A delivery robot carries meals in a limp, lift-out fabric bag, and the bag needs a floor. Food boxes stand on it, the largest 254 mm square, with 5 kg in all. The floor should keep the bag square, soften bumps from the street and keep heat in.

The bag's wall is 1 mm fabric, 262 square outside with 5 mm corners, and is glued round your part, from 4 mm above its underside upward. The bag stands in a plastic hold whose own floor is flat and 262.4 square, with a radius of 4 where floor meets walls. Hot, greasy and damp are normal. Each robot has one bag, and we build 150 robots a year.

While the bag stands in the hold, one piece of closed foam can do all three jobs: keep the bag square, cushion the food and insulate it. Under the largest box, 5 kg presses with 49 N / 0.065 m² = 0.8 kPa, which soft foam carries easily, so 10 mm is enough there.

It isn't enough when the bag is lifted out with 5 kg in small boxes. The floor then hangs by its edge, and even for foam with a modulus of 1 MPa the plate formula gives a sag of 0.044 × 725 Pa × (0.26 m)⁴ / (1 MPa × (0.01 m)³) = 0.15 m: alone, it would hang like cloth and pull the walls in. So a 3 mm polypropylene panel, 258 square with 3 mm corners, is glued on top of the foam, which makes the base 13 mm thick. The glue must be one for polypropylene, as common ones hardly stick to it. By the same formula the panel sags by about 4 mm cold, with a modulus of 1.3 GPa, and by about 8 mm at 60 °C, where polypropylene is only half as stiff. Even that draws the walls together by only about 2.5 × (8 mm)² / 260 mm = 0.6 mm.

The foam is 260 square with 4 mm corners and fills the bag's wall from inside. The panel stops 1 mm short of the wall all round, so that its hard edge doesn't chafe the fabric. A 254 mm box has 3 mm to each side. Near the hold's walls the lower edge rides up the 4 mm radius by about 1 mm. The foam gives there, so I leave the edge square.

Both shapes are plain outlines in flat stock. A steel-rule die cuts the foam in one stroke with clean edges for the glue, and a router cuts the panel.

The part in FreeCAD (millimetres):

```python
"""Bag base."""

import FreeCAD as App
import Part
from FreeCAD import Vector

LINER_Y = 53
BAG_HALF = 131
BAG_R = 5
BAG_T = 1
BAG_BASE_T = 10  # the foam
BAG_PANEL_T = 3
BAG_PANEL_GAP = 1  # keeps the panel's hard edge off the fabric


def hold_block(half, radius, start, end):
    """A square block about the hold's centre, which lies at y = 53 in the robot; half is half its width."""
    block = Part.makeBox(2 * half, 2 * half, end - start, Vector(-half, LINER_Y - half, start))
    uprights = [e for e in block.Edges if e.BoundBox.ZLength > (end - start) / 2]
    return block.makeFillet(radius, uprights)


def make_bag_base():
    foam = hold_block(BAG_HALF - BAG_T, BAG_R - BAG_T, 0, BAG_BASE_T)
    inset = BAG_T + BAG_PANEL_GAP
    panel = hold_block(BAG_HALF - inset, BAG_R - inset, BAG_BASE_T, BAG_BASE_T + BAG_PANEL_T)  # polypropylene panel, glued on; it keeps the floor flat when the bag is lifted
    return foam.fuse(panel).removeSplitter()


result = make_bag_base()
Part.show(result)
```
